- Spins with a clutch piston and holds oil from a fixed nozzle until it has run forward to the plates.
- Datum: the piston's back face. Its hub there is 53.7 mm across and 5 mm long, and six oil passages open in its end, between radii of 20.9 and 25.3 mm.
- The nozzle enters from behind, between radii of 18.9 and 23.3 mm. Its tip lies 6.9 mm behind the datum with the clutch open. The piston then moves up to 3.3 mm forward, away from the nozzle, which must still pour inside. The fixed gutter that feeds the nozzle stands behind the piece, from 12.3 mm behind the datum with the clutch open.
- A thrust bearing with a 55.4 mm bore lies against the datum face and needs centring over 3.5 mm.
- Farther back a ring with a 58 mm bore surrounds the piece.
- Up to 5,000 rpm, oil to 120 °C.
- 150,000 a year.

Spinning oil lies against the outer wall, so a cup with an inward lip at its back is enough to hold it. The lip's hole is 48 mm across, 0.7 mm clear of the nozzle. The passages reach 1.3 mm farther out than the lip, so oil finds its way forward before it spills over the back.

The length follows from the piston's travel. At full travel the nozzle's tip is 10.2 mm behind the piston's face. A cup 11.6 mm long has the inside of its lip at 10.8 mm, so the oil still lands inside. With the clutch open, its back end is 0.7 mm clear of the gutter.

I draw it from 0.8 mm DC01 sheet, with an inner corner radius of two thicknesses. The 53.6 mm bore presses on the hub by 0.1 mm and needs no other fastening. The outside comes to 55.2 mm and grows to about 55.3 mm on the hub, so the same wall centres the thrust bearing with 0.1 mm of play and clears the ring around it by 1.4 mm.

The model, in CadQuery:

```python
"""Oil catcher. It spins with the piston, and its lip holds the gutter's oil in, until that has run forward to the plates."""

import cadquery as cq

HUB_D = 55.2
CATCHER_T, CATCHER_L, CATCHER_LIP = 0.8, 11.6, 48


def catcher_cup(inset):
    return (
        cq.Workplane("XY")
        .circle(HUB_D / 2 - inset)
        .extrude(CATCHER_L - inset)
        .faces(">Z")
        .edges()
        .fillet(3 * CATCHER_T - inset)
    )


catcher = (
    catcher_cup(0)
    .cut(catcher_cup(CATCHER_T))
    .faces(">Z")
    .workplane(origin=(0, 0, 0))
    .hole(CATCHER_LIP)
)

result = catcher
```
